The rear wall of a robot's plastic cover has a low arch that needs a recessed panel behind it. Heights are from the floor, x from the centre line, depths from the wall's inner face. The wall leans 1.1 degrees.

- The arch is 502 mm wide at 100 high and 410 wide at its top, 150 high. Below 100 the wall is cut away.
- A light bar, 370 × 17 × 7 mm, must shine down from the recess's top, unseen from standing height.
- Four controls, up to 30 mm across, sit in a row at x = ±22 and ±66, 76 high, about 60 mm deep. Fingers must reach them.
- A scanner looks out above the arch from 157 upward, between x = −140 and 253 at the wall. The light's lead must rise outside that.
- Stay within 45 mm of depth and 30 mm off the floor.

Kicks and trolley knocks are likely. 50 a year.

A shallow tray shape in ABS, formed from sheet with a 2.5 mm wall, suits 50 a year, and it bonds to the cover with a flange on the wall's inner face. Its sides slope from the arch's mouth to a narrower back panel, so it leaves the tool freely. The panel's inner edges have a 4 mm radius.

The back panel is 29 mm deep at the lower edge and 41 at the top. That depth gives the top an overhang wide enough to carry the 17 mm light bar, and stays inside the 45 mm limit. On its own the overhang doesn't hide the bar from everyone standing: the bar hangs 7 mm down, 12 mm behind the wall, so an eye 1.6 m high sees it from about 3 m and farther. So the skirt has a blind: an ABS strip 375 mm long, 10 high and 2 thick, bonded to the overhang just in front of the bar, with a 20 mm length of the same strip across each end of the bar, which would otherwise show from the side. The blind reaches down to 139 high and the bar only to 140, so no standing eye sees the bar. The lower edge is 35 mm off the floor and 330 mm wide.

The flange stops at 156.7, just under the scan opening. A 7 mm hole for the light's lead sits in the overhang at x = −165, 25 mm outside the scanner's field.

One routed opening, 190 × 50 mm, serves all four controls. It leaves 14 mm beside the outer ones and at least 10 above and below for fingers, while the controls themselves stay recessed from knocks.

On its own, the strip left under the opening is too weak for kicks. It is 16 mm high, 2.5 thick and 190 long, and with its ends held, about 28 N at the middle brings it to ABS's yield at 40 MPa. The panel beside the opening is weak too: below 100 high it hangs free, and its two legs, 125 mm wide at the top, yield at about 180 N on the strip. So an aluminium 6061-T6 plate, 5 mm thick, is bonded to the panel's front from the lower edge to 140 high. It has the panel's opening and follows its outline, but above 100 its sides stay at least 5 mm inside the panel's edges, clear of their radius. Under the opening it carries about 340 N at 240 MPa, even with the strip's ends free to turn, and its legs carry far more. Above 100 the recess's sides and top hold it, and it adds no depth.

The model, in CadQuery, which draws the skirt with its bonded blind and aluminium plate as one solid:

```python
"""Rear skirt: x along the wall, to the left seen from behind; y up from the floor; z inward from the wall's inner face."""

import math
import cadquery as cq

SHELL_X = 335
DECK_Z, HEM_Z, SKIRT_Z = 275, 100, 35
END_ARCH, END_ARCH_R = [(251, HEM_Z), (205, 150)], 14
SKIRT_T, SKIRT_EDGE_R = 2.5, 4
END_BACK, END_BACK_R = [(220, HEM_Z), (202, 147)], 10
END_DEPTH = (29, 41)  # at the lower edge and at the top
END_SKIRT_X, END_FLANGE_X, END_FLANGE_Z, SKIRT_TRIM_R = 165, 265, 156.7, 6
SERVICE, SERVICE_Z = (190, 50), 76  # opening in the rear skirt
END_LIGHT, LIGHT_W, LIGHT_IN = 370, 17, 21
BLIND_T, BLIND_H, BLIND_END, BLIND_PLAY = 2, 10, 20, 0.5  # ABS strip in front of the light bar and across its ends
PLATE_SIDE, PLATE_T = [(213, 92), (199, 140)], 5  # aluminium plate on the panel's front; its sides clear the panel's radius
LIGHT_LEAD_X, LIGHT_LEAD_D = 165, 7
REAR_LEAD_X = -LIGHT_LEAD_X  # the rear light's lead rises at its right end, seen from behind, outside the rear scan


def both_sides(half):
    """A half outline on +x and its mirror image, as one run of points."""
    return [*half, *[(-x, y) for x, y in reversed(half)]]


def along(line, y):
    """The point at height y on the straight through two points."""
    (x0, y0), (x1, y1) = line
    return (x0 + (x1 - x0) * (y - y0) / (y1 - y0), y)


def outline(points, radii):
    """A sketch through the points; radii: {index of a corner: its radius}."""
    sketch = cq.Sketch().polygon([*points, points[0]])
    for index, radius in radii.items():
        corner = cq.selectors.NearestToPointSelector((*points[index], 0))
        sketch = sketch.reset().vertices(corner).fillet(radius)
    return sketch.reset()


def recess(mouth, mouth_r, back, back_r, back_plane, low):
    """The room in front of a skirt, from its mouth in the wall to its back panel."""
    front, rear = (
        outline(both_sides([along(line, low), line[1]]), {1: radius, 2: radius})
        for line, radius in ((mouth, mouth_r), (back, back_r))
    )
    return (
        cq.Workplane("XY")
        .placeSketch(front, rear.moved(cq.Location(back_plane)))
        .loft(ruled=True)
        .faces(">Z")
        .edges("not <Y")
        .fillet(SKIRT_EDGE_R)
    )


END_LEAN = (END_DEPTH[1] - END_DEPTH[0]) / (END_BACK[1][1] - SKIRT_Z)  # inward per unit of height
END_PANEL = cq.Plane((0, 0, END_DEPTH[0] - SKIRT_Z * END_LEAN), (1, 0, 0), (0, -END_LEAN, 1))


def end_skirt_outline():
    half = [(END_SKIRT_X, SKIRT_Z), END_BACK[0], (END_FLANGE_X, HEM_Z), (END_FLANGE_X, HEM_Z + 14), (END_FLANGE_X - 40, END_FLANGE_Z)]
    return outline(both_sides(half), {**dict.fromkeys((0, 2, 3, 4, 5, 6, 7, 9), 3), 1: SKIRT_TRIM_R, 8: SKIRT_TRIM_R})


def plate_outline():
    """The aluminium plate, seen square to the wall like the skirt's trim."""
    return outline(both_sides([(END_SKIRT_X, SKIRT_Z), *PLATE_SIDE]), dict.fromkeys(range(6), SKIRT_TRIM_R))


def blind_outline():
    """The blind on the overhang, about the light bar's middle: y inward, open toward the panel."""
    x, y = END_LIGHT / 2 + BLIND_PLAY, -LIGHT_W / 2 - BLIND_PLAY
    return both_sides([(x + BLIND_T, y - BLIND_T), (x + BLIND_T, y + BLIND_END), (x, y + BLIND_END), (x, y)])


def soffit(mouth_z, back_z, depth):
    """The underside of a skirt's overhang, where the light bar sits: z points down."""
    drop = (mouth_z - back_z) / depth
    return cq.Plane((0, mouth_z - drop * LIGHT_IN, LIGHT_IN), (1, 0, 0), (0, -1, -drop))


END_TOP = END_PANEL.toWorldCoords(END_BACK[1])
END_SOFFIT = soffit(END_ARCH[1][1], END_TOP.y, END_TOP.z)

room = recess(END_ARCH, END_ARCH_R, END_BACK, END_BACK_R, END_PANEL, SKIRT_Z - 15)
trim = cq.Workplane("XY").placeSketch(end_skirt_outline()).extrude(60)
lead_way = (
    cq.Workplane(END_SOFFIT)
    .center(REAR_LEAD_X, 0)
    .circle(LIGHT_LEAD_D / 2)
    .extrude(2 * SKIRT_T, both=True)
)
opening = (
    cq.Workplane("XY")
    .center(0, SERVICE_Z)
    .rect(*SERVICE)
    .extrude(60)
    .edges("|Z")
    .fillet(SKIRT_TRIM_R)
)

# the blind, drawn 1 into the overhang so that the two join
blind = (
    cq.Workplane(END_SOFFIT)
    .workplane(offset=-1)
    .polyline(blind_outline())
    .close()
    .extrude(BLIND_H + 1)
)

panel = (
    cq.Workplane("XY")
    .box(4 * SHELL_X, 2 * DECK_Z, SKIRT_T, centered=(True, True, False))
    .union(room.shell(SKIRT_T))
    .cut(room)
    .intersect(trim)
    .cut(lead_way)
    .union(blind)
)

# only the layer on the panel's front stays, drawn 1 into the panel so that the two join
layer = (
    cq.Workplane(END_PANEL)
    .workplane(offset=1)
    .rect(2 * SHELL_X, 2 * DECK_Z)
    .extrude(-PLATE_T - 1)
)
plate = cq.Workplane("XY").placeSketch(plate_outline()).extrude(60).intersect(layer)

result = panel.union(plate).cut(opening)  # the ABS skirt with its blind, and the aluminium plate bonded to it
```
